- Top cover of an underwater pool cleaner. It closes the hull and guides the pump's upward jet, 17 m³/h.
- Datum: the floor under the machine, on the vertical pump axis; x across, y along the travel.
- Hull rim: 328 × 348 mm, corners about R42. The joint lies at z 182; a bumper lifts it to z 194 at both ends for |x| under 80.
- Impeller: 65 mm across, blades at z 233 to 244. It needs a close, concentric duct.
- Four posts of the motor box: 8.6 mm across, tops at z 222, at (±118, ±37), cored for 4.2 mm screws.
- Outlet grille: a 97 mm disc lying at z 280, with 2.9 mm screws at x ±51.
- Four soft pads on top, each with two 6 mm studs for a 3 mm wall, at (±134, ±40) and (±124, ±78).
- A cable underneath rises to z 275.
- Trapped air must escape as the machine sinks.
- Sun, chlorine; 6,000 a year.

The cover needs a stiff shell and a duct that stays true to the impeller. I mould both as one piece in ASA, which stands sun and chlorine. The wall is 3 mm, as the pads' studs ask, and the roof's underside at z 277 clears the cable.

The duct is 68 mm across at z 228 and opens by 1° upward for the mould. That leaves about 1.7 mm round the blades. Four screw wells end in tapered cups that drop over the motor box's posts, so the posts centre the duct rather than the long hull rim.

Two notches, 9 mm wide, cut the top of the duct under the grille's rim. Air under the roof leaves there, all but about 21 cm³ in the hollow of the raised ring round the grille, which stands up to 3.5 mm above the roof's underside. That air lifts the machine by only 0.2 N.

Two ribs on each side reach 5 mm below the joint, inside the hull's wall, and keep the long sides flush. The lower edge follows the stepped joint, so a two-plate tool parts along it. Shallow fields on the sloping ends take the labels.

CAD program (CadQuery, mm):

```python
"""Dome."""

import math
import cadquery as cq

WALL = 3
DRAFT, PIN_DRAFT = 1, 0.6
CLEAR = 4.5
PILOT_SMALL = 2.3
CORNERS = [(1, 1), (-1, 1), (-1, -1), (1, -1)]
HULL_X, HULL_Y, HULL_Z, WAIST_Z = 164, 116, 15, 94
HULL_ROWS = [(HULL_Z, HULL_X, HULL_Y, 12, 0), (WAIST_Z, HULL_X, HULL_Y, 12, 0), (136, HULL_X, 141, 26, 3),
             (168, HULL_X, 166, 40, 6), (175, HULL_X, 174, 42, 7), (196, HULL_X, 174, 42, 7)]
HULL_WALLS = [(2.7, 2.7), (3.8, 3.8), (3.2, 3.8), (2.8, 4), (2.7, 3.8), (2.4, 3.2)]  # side and end wall at each row
SEAM_HIGH = (182, 194)
STEP_IN = 80
STEP_OUT = 92
DOME_Z, DOME_EDGE = 280, 11
DOME_ROWS = [(SEAM_HIGH[0], *HULL_ROWS[-1][1:]), (232, 163, 145, 43, 7), (DOME_Z, 162, 112, 43, 6)]
PANEL_Y, PANEL_LEAN, PANEL_LOW, PANEL_HIGH = 174, 34, 80, 100
LABEL_W, LABEL_H, LABEL_UP = 160, 34, 62
SWELL_R, SWELL_H = 86, 3.5
DUCT_R, DUCT_Z, BLEED_W, BLEED_Z = 34, 228, 9, 273
DOME_SCREW, DOME_SEAT, WELL_D = (118, 37), 222, 9.6
GRILLE_SCREW = 51
PAD_STUDS = [(134, 40), (124, 78)]
STUD_D = 6


def lean(height, degrees=DRAFT):
    return abs(height) * math.tan(math.radians(degrees))


def plan(z, half_x, half_y, radius, bow):
    """A rounded rectangle whose two ends bow outward."""
    y = half_y - bow
    wire = (
        cq.Workplane("XY", origin=(0, 0, z))
        .moveTo(half_x, -y)
        .lineTo(half_x, y)
        .threePointArc((0, half_y), (-half_x, y))
        .lineTo(-half_x, -y)
        .threePointArc((0, -half_y), (half_x, -y))
        .close()
        .val()
    )
    face = cq.Face.makeFromWires(wire)
    return face.fillet2D(radius, face.Vertices()).outerWire()


def placed(shape, points):
    """Copies of a shape at points (x, y)."""
    return cq.Workplane("XY").pushPoints(points).eachpoint(lambda at: shape.moved(at), True)


def pegs(points, d, z0, z1, draft=DRAFT):
    """Bosses or core pins, d across at their free end z0, which thicken toward z1."""
    base, up = cq.Vector(0, 0, z0), cq.Vector(0, 0, 1)
    if draft:
        peg = cq.Solid.makeCone(d / 2, d / 2 + lean(z1 - z0, draft), z1 - z0, base, up)
    else:
        peg = cq.Solid.makeCylinder(d / 2, z1 - z0, base, up)
    return placed(peg, points)


def pilots(points, d, floor, mouth):
    """The cored holes of thread-forming screws, tapered just enough to leave their pins."""
    return pegs(points, d + 0.1 - 2 * lean(mouth - floor, PIN_DRAFT), floor, mouth, PIN_DRAFT)


def both_ways(points):
    return points + [(-u, v) for u, v in reversed(points)]


def turned(points):
    """A solid of revolution about z through (radius, z)."""
    return cq.Workplane("XZ").polyline(points).close().revolve(360, (0, 0, 0), (0, 1, 0))


def block(x0, x1, y0, y1, z0, z1, draft):
    """A box of this size at z0, which narrows toward z1."""
    def rim(z, d):
        corners = [(x0 + d, y0 + d, z), (x1 - d, y0 + d, z), (x1 - d, y1 - d, z), (x0 + d, y1 - d, z)]
        return cq.Wire.makePolygon([cq.Vector(*p) for p in corners], close=True)

    return cq.Workplane(obj=cq.Solid.makeLoft([rim(z0, 0), rim(z1, lean(z1 - z0, draft))], True))


def seam_prism(levels, to):
    """All between the stepped seam and the height `to`."""
    steps = both_ways([(STEP_IN, levels[1]), (STEP_OUT, levels[0]), (200, levels[0]), (200, to)])
    return cq.Workplane("XZ", origin=(0, 200, 0)).polyline(steps).close().extrude(400)


def hull_inside(z):
    """How far the inside of the hull's side wall lies from the middle."""
    walls = [(row[0], wall[0]) for row, wall in zip(HULL_ROWS, HULL_WALLS)]
    (z0, w0), (z1, w1) = next(pair for pair in zip(walls, walls[1:]) if z <= pair[1][0])
    return HULL_X - w0 - (w1 - w0) * (z - z0) / (z1 - z0)


def panel_reach(z):
    return PANEL_Y - (z - SEAM_HIGH[1]) * math.tan(math.radians(PANEL_LEAN))


def dome_form(inset=0):
    """The dome's outside, or what lies `inset` within it."""
    slant, low, top = inset / math.cos(math.radians(PANEL_LEAN)), SEAM_HIGH[0], DOME_Z - inset
    rows = [(z, x - inset, y - slant, r - inset, bow) for z, x, y, r, bow in DOME_ROWS]
    rows[-1] = (top, rows[-1][1], rows[-1][2] + lean(inset, PANEL_LEAN), *rows[-1][3:])

    def facets(z, x):
        y = panel_reach(z) - slant
        corners = [(i * u, j * v, z) for i, j in CORNERS for u, v in [(x + 24, y - 22), (x - 5, y + 4)][::i * j]]
        return cq.Wire.makePolygon([cq.Vector(*p) for p in corners], close=True)

    form = (
        cq.Workplane(obj=cq.Solid.makeLoft([plan(*row) for row in rows]))
        .faces(">Z")
        .edges()
        .fillet(DOME_EDGE - inset)
    )
    panel = (
        cq.Workplane("YZ", origin=(-140, 0, 0))
        .polyline(both_ways([(panel_reach(low) - slant, low), (panel_reach(top - 0.6) - slant, top - 0.6)]))
        .close()
        .extrude(280)
        .edges("|X and >Z")
        .fillet(22 - inset)
        .intersect(cq.Workplane(obj=cq.Solid.makeLoft([facets(low, PANEL_LOW), facets(DOME_Z, PANEL_HIGH)], True)))
    )
    swell = turned([(61 + inset / 3, top - 1), (SWELL_R + 4 - inset / 3, top - 1),
                    (70 - inset / 6, top + SWELL_H), (64 + inset / 3, top + SWELL_H)])
    return form.union(panel).union(swell)


def label_fields():
    """The label's shallow field on both panels."""
    slope = math.radians(PANEL_LEAN)
    z = SEAM_HIGH[1] + LABEL_UP * math.cos(slope)
    inward = cq.Plane(origin=(0, panel_reach(z), z), xDir=(1, 0, 0), normal=(0, -math.cos(slope), -math.sin(slope)))
    field = cq.Sketch().rect(LABEL_W, LABEL_H).vertices().fillet(3)
    return cq.Workplane(inward).placeSketch(field).extrude(0.5, taper=60).mirror("XZ", union=True)


def air_bleeds():
    """Two notches in the top of the duct, under the grille's rim: they let the air out of the dome as it sinks."""
    notch = block(-BLEED_W / 2, BLEED_W / 2, DUCT_R - 2, DUCT_R + WALL + 5, DOME_Z + 1, BLEED_Z, 3)
    return notch.mirror("XZ", union=True)


def make_dome():
    roof = DOME_Z - WALL
    dome = dome_form().cut(dome_form(WALL)).cut(seam_prism(SEAM_HIGH, 100))
    # Shallow fields for the name labels
    dome = dome.cut(label_fields())
    # Pump duct with its lead-in, its air bleeds and the grille's screw bosses
    grille_screws = [(GRILLE_SCREW, 0), (-GRILLE_SCREW, 0)]
    webs = block(DUCT_R + 2, GRILLE_SCREW, -1.1, 1.1, roof + 1, roof - 11, DRAFT).mirror("YZ", union=True)
    studs = [(i * x, j * y) for i, j in CORNERS for x, y in PAD_STUDS]
    bore = turned([(0, DUCT_Z - 4), (DUCT_R + 2, DUCT_Z - 4), (DUCT_R, DUCT_Z),
                   (DUCT_R + lean(DOME_Z - DUCT_Z), DOME_Z), (0, DOME_Z)])
    dome = (
        dome.union(pegs([(0, 0)], 2 * (DUCT_R + WALL), DUCT_Z - 4, roof + 1))
        .union(pegs(grille_screws, 7, roof - 11, roof + 1))
        .union(webs)
        .cut(bore)
        .cut(air_bleeds())
        .cut(pilots(grille_screws, PILOT_SMALL, roof - 8.5, DOME_Z))
        .cut(pegs(studs, STUD_D, roof - 1, DOME_Z + 1, 0))
    )
    # Screw wells under the corner pads; their cups fit the motor box's posts, and so centre the duct on the impeller
    dome_screws = [(i * DOME_SCREW[0], j * DOME_SCREW[1]) for i, j in CORNERS]
    cup = turned([(0, DOME_SEAT - 6), (5.8, DOME_SEAT - 6), (4.55, DOME_SEAT - 4), (4.45, DOME_SEAT), (0, DOME_SEAT)])
    dome = (
        dome.union(pegs(dome_screws, WELL_D + 4.4, DOME_SEAT - 6, roof + 1, PIN_DRAFT))
        .cut(placed(cup.val(), dome_screws))
        .cut(pegs(dome_screws, CLEAR, DOME_SEAT, DOME_SEAT + WALL, 0))
        .cut(pegs(dome_screws, WELL_D, DOME_SEAT + WALL, DOME_Z + 1, PIN_DRAFT))
    )
    # Ribs that keep its sides flush with the hull's
    edge, seam = hull_inside(SEAM_HIGH[0]) - 0.6, SEAM_HIGH[0]
    rib = (
        block(edge - 7, HULL_X + 2, 50 - 1.8, 50 + 1.8, DOME_Z, seam, PIN_DRAFT)
        .intersect(dome_form(WALL / 2))
        .union(block(edge - 5.9, edge, 49.3, 50.7, seam, seam - 5, 2))
    )
    return dome.union(rib.mirror("XZ", union=True).mirror("YZ", union=True))


result = make_dome()
```
